A motor that locks a charging connector has to be carried behind the socket's flange. Datum: socket axis on the flange's back, z rearward, y up, mm.

1. Lock pin: 5 wide. Its axis leaves the flange at y = 42.8 and rises 6 degrees rearward.
2. Motor: its face is square to the pin, 11 along it from the flange. It has a spigot 8 wide and 1.8 long round the pin, and 3 thick ears with holes 16.5 to either side, 1 above the pin.
3. Two housing posts, 6.6 wide, end at z = 10 at (±19, 34), with 2.4 pilot holes.
4. Screws: 2.9 x 13.
5. A rubber seal 15 wide, from y = 24 to 49, is to be held at 2.4 from the flange.
6. A round piece, 47 wide, stands on the datum axis.
7. Levering on the pin pushes it sideways with about 150 N.
8. 20,000 a year.

The motor sits 6 degrees off the flange, so one moulding has to join two directions. PA6-GF30 V0 gives the stiffness, and the mould opens along the lock pin.

- **Plate:** 3 mm thick and square to the pin, flat for the motor's face.
- **Sockets:** 6.7 mm wide and about 2 mm deep, they fit over the housing's posts. These take the side load, not the screws: 150 / (2 × 6.6 × 2) = 6 MPa on average, and more at the sockets' floors, where they fit closest. The sockets' walls are tapered 7 degrees, so they release although the posts lean 6 degrees to the mould's draw.
- **Pad:** 15 mm wide, its front cut parallel to the flange at 2.4 mm, so that it presses the seal evenly. It is cored 7 mm deep from behind to avoid a thick block.
- **Guide:** a 5.2 mm hole through the pad steadies the pin, with an 8.1 mm recess for the motor's spigot.
- **Motor screws:** two 6.6 mm bosses give the 13 mm screws their full 10 mm of thread.

The part in CadQuery (millimetres):

```python
"""Lock bracket. A plate square to the lock pin, located on two posts of the housing; its hollow pad presses the lock seal and guides the pin. Origin on the pin's axis in the motor's face, z rearward along the pin, y up"""

from math import radians, tan
import cadquery as cq

DRAFT = 0.5
WALL = 2
PLAY = 0.2
FLANGE_T = 4
LOCK_Y = 42.1
LOCK_D = 5
LOCK_REST = 3
LOCK_TILT = 6
GASKET_GAP = 2.4
PLATE_T = 3
SCREW_PILOT = 2.4
SCREW_HOLE = 3.3
SCREW_BOSS = 6.6
SPIGOT, EAR_D = 2, 10  # each post enters the piece that it carries
BRACKET_Z, BRACKET_SCREWS = 10, [(-19, 34), (19, 34)]  # from the flange's back
PAD_W, PAD_L, PAD_DEPTH, LOCK_NOSE, LOCK_SPIGOT, LOCK_SCREWS = 15, 18.6, 7, 18, 8, [(-16.5, 1), (16.5, 1)]  # about the lock pin's axis
LOCK_PLACE = (
    cq.Location((0, LOCK_Y, -FLANGE_T - LOCK_REST))
    * cq.Location((0, 0, 0), (1, 0, 0), -LOCK_TILT)
    * cq.Location((0, 0, LOCK_NOSE))
)  # the actuator's face, from the flange's back


def rod(d, start, end, taper=DRAFT):
    """A round boss or cored hole: d across at z = start, narrowing toward z = end."""
    length = abs(end - start)
    return cq.Solid.makeCone(
        d / 2, d / 2 - length * tan(radians(taper)), length, cq.Vector(0, 0, start), cq.Vector(0, 0, end - start)
    )


def mirrored(half):
    """A closed outline from its right half."""
    return [(-x, y) for x, y in half] + half[::-1]


def rounded(width, height, radius):
    """A rectangle with round corners."""
    return cq.Sketch().rect(width, height).vertices().fillet(radius)


flange = LOCK_PLACE.inverse
ears, slant = [flange * cq.Location((x, y, BRACKET_Z)) for x, y in BRACKET_SCREWS], LOCK_TILT + 1

pad = (
    cq.Workplane("XY", origin=(0, 6 - (PAD_L + 6) / 2, -PLATE_T))
    .placeSketch(rounded(PAD_W, PAD_L + 6, 4))
    .extrude(-BRACKET_Z, taper=DRAFT)
)
below_gasket = (
    cq.Workplane(cq.Plane(flange))
    .workplane(offset=GASKET_GAP)
    .center(0, LOCK_Y)
    .rect(60, 80)
    .extrude(-20)
)
plate = (
    cq.Workplane("XY")
    .polyline(mirrored([LOCK_SCREWS[1], ears[1].toTuple()[0][:2], (3, 5.8 - PAD_L)]))
    .close()
    .offset2D(6)
    .extrude(-PLATE_T)
)
pocket = (
    cq.Workplane("XY", origin=(0, (WALL - PAD_L - 5.5) / 2, 0))
    .placeSketch(rounded(PAD_W - 2 * WALL, PAD_L - WALL - 5.5, 1.5))
    .extrude(-PAD_DEPTH, taper=DRAFT)
)
bracket = pad.cut(below_gasket).union(plate).cut(pocket)

for x, y in LOCK_SCREWS:
    screw = cq.Location((x, y, 0))
    bracket = (
        bracket.union(rod(SCREW_BOSS, -BRACKET_Z, -PLATE_T, -DRAFT).moved(screw))
        .cut(rod(SCREW_PILOT, 0, -BRACKET_Z).moved(screw))
    )

for ear in ears:
    bracket = (
        bracket.union(rod(EAR_D + 0.5, 0, -SPIGOT, slant).moved(ear))
        .union(rod(EAR_D - 1.5, 0, PLATE_T, slant).moved(ear))
        .cut(rod(SCREW_BOSS + PLAY / 2, 0, -SPIGOT, -slant).moved(ear))
        .cut(rod(SCREW_HOLE, PLATE_T, 0, -slant).moved(ear))
    )

bracket = (
    bracket.cut(rod(LOCK_D + PLAY, -BRACKET_Z, 0, -DRAFT))
    .cut(rod(LOCK_SPIGOT + PLAY / 2, -SPIGOT, 0, -DRAFT))
)

result = bracket
```
